Where cables come out of a robot's elbow joint, they must be held so that the joint's twist, 180° either way, ends there and doesn't travel on into the elbow.

The seat is a plain Ø27 hole through a 7 mm web. On the joint's side it is backed by a sleeve with a 22.5 mm bore. From the hole's centre, in mm, the lines lie at: power Ø8.5 (−3, 0); encoder Ø6.5 (4.5, 0); signals Ø4.5 (1.5, 4.7); air Ø4 (−2.5, 6.2) and Ø4 (1.5, −4.3). They are already drawn through when this part goes on, and their ends can't be threaded again. Don't crush the air tubes. There is grease on the braids. One per robot, 200 robots a year.

The part has to go round cables that are already in place, grip them, and stay in a plain hole. Rubber does all three: a disc with one opening and a slit, cut from 5 mm nitrile sheet, which stands the grease.

The opening isn't round. It follows a band drawn about the five lines with 0.05 mm to spare, so the outermost ones bear on it and the bundle can't turn inside.

The disc is 27.6 mm across, 0.6 more than its hole. Pressing it in closes the 0.6 mm slit and tightens the opening on the cables. That squeeze is small and spread over the whole bundle, which spares the air tubes. At least 4.5 mm of rubber remains all round.

At 5 mm it lies wholly within the 7 mm web, and it can't slip into the joint, because the sleeve's bore is smaller.

The model, in CadQuery:

```python
"""Elbow bush."""

import math
import cadquery as cq

SLEEVE = (25, 22.5, 68)  # outside, inside, length
BUSH_T, BUSH_SQUEEZE, BUSH_SLIT = 5, 0.3, 0.6  # the rubber bushes that grip the harness: sheet, oversize all round, slit


def polar(r, degrees):
    return r * math.cos(math.radians(degrees)), r * math.sin(math.radians(degrees))


def belted(circles):
    """The outline of a band drawn round circles (x, y, radius), which are listed anticlockwise."""
    runs = []
    for (x, y, r), (u, v, s) in zip(circles, circles[1:] + circles[:1]):
        nx, ny = polar(1, math.degrees(math.atan2(v - y, u - x) - math.acos((r - s) / math.hypot(u - x, v - y))))
        runs.append(((x + nx * r, y + ny * r), (u + nx * s, v + ny * s)))
    outline = cq.Workplane("XY").moveTo(*runs[0][0])
    for (_, b), (c, _) in zip(runs, runs[1:] + runs[:1]):
        outline = outline.lineTo(*b).tangentArcPoint(c, relative=False)
    return outline.close()


ELBOW_BORE = SLEEVE[1] + 4.5
TRUNK = 8.5
BUNDLE = {"wrist power": (TRUNK, "orange", 0), "wrist encoder": (6.5, "green", 0), "signals": (4.5, "black", 46), "air 2": (4, "blue", 85), "J3 power": (6, "orange", 128),
          "J2 power": (7.5, "orange", 181), "J2 encoder": (5, "green", 231), "J3 encoder": (5, "green", 275), "air 1": (4, "blue", 316)}


def in_bundle(name):
    d, _, angle = BUNDLE[name]
    return polar((TRUNK + d) / 2 * (d < TRUNK), angle)


def outermost(*names, shift=0):
    return [(in_bundle(name)[0] - shift, in_bundle(name)[1], BUNDLE[name][0]) for name in names]


r = ELBOW_BORE / 2
cables = outermost("wrist encoder", "signals", "air 2", "wrist power", "air 1", shift=3)

opening = belted([(x, y, d / 2 + 0.05) for x, y, d in cables]).extrude(BUSH_T)
slit = cq.Workplane("XY").center(-r, 0).rect(2 * r, BUSH_SLIT).extrude(BUSH_T)

result = cq.Workplane("XY").circle(r + BUSH_SQUEEZE).extrude(BUSH_T).cut(opening).cut(slit)
```
